Two ears carry a fork beam out through upright slots in a mast's front cover. Below the beam the slots would stand open to fingers and dust, at every height of the lift. Design what closes them from inside; it rides with the lift.

Use the beam's underside as z = 0 and the mast's mid plane as x = 0. The slots are 28 mm wide, centred at x = ±66. With the lift at its top, their lower ends are at z = -223. The beam itself hides them above z = 0.

The carriage's front face is 17.5 mm behind the cover's inner face. It offers M5 threads at x = ±45, z = -35 and -90. The ears' feet stand 8 mm out from it down to z = -19, and the ears themselves start at z = 5. Fixed rails stand behind the cover outside x = ±96.

It carries only its own weight. Nothing may rub, as this is a cleanroom. 40 a year.

A single flat plate can cover both slots. It spans x = ±88, which laps each slot by 8 mm and stays 8 mm from the fixed rails. From z = 0 it hangs down to -232, so 9 mm still lap the slots' lower ends with the lift at its top.

Depth is the tight direction. Spacers of 10 mm hold the plate off the carriage and clear the ears' feet by 2 mm. At 5 mm thick it then leaves 2.5 mm to the cover, so it closes the view without touching. Four countersunk M5 screws keep their heads out of that gap.

I choose acetal. At about 0.3 kg it is light, and should a knock ever push the free lower end against the cover, it scrapes no paint or metal off. The outline is laser cut with 8 mm corners; holes and countersinks are drilled in a jig.

The part in CadQuery (millimetres):

```python
"""Slot shutter. Rides on the carriage behind the cover, and closes the slots below the beam without touching."""

import cadquery as cq

CLEARANCE = {3: 3.4, 4: 4.5, 5: 5.5, 6: 6.6, 8: 9, 10: 11}
COUNTERSINK = 2.24  # head of ISO 10642, in diameters


def pm(size):
    return size, -size


def grid(us, vs):
    return [(u, v) for u in us for v in vs]


SHUTTER_X = 88
SHUTTER_LOW = -232
SHUTTER_TOP = 0
SHUTTER_T = 5
SHUTTER_SCREWS = grid(pm(45), (-35, -90))


shutter = (
    cq.Workplane("XZ")
    .moveTo(0, (SHUTTER_LOW + SHUTTER_TOP) / 2)
    .rect(2 * SHUTTER_X, SHUTTER_TOP - SHUTTER_LOW)
    .extrude(-SHUTTER_T)
    .edges("|Y")
    .fillet(8)
    .copyWorkplane(cq.Workplane("XZ"))
    .pushPoints(SHUTTER_SCREWS)
    .cskHole(CLEARANCE[5], COUNTERSINK * 5, 90)
)

result = shutter
```
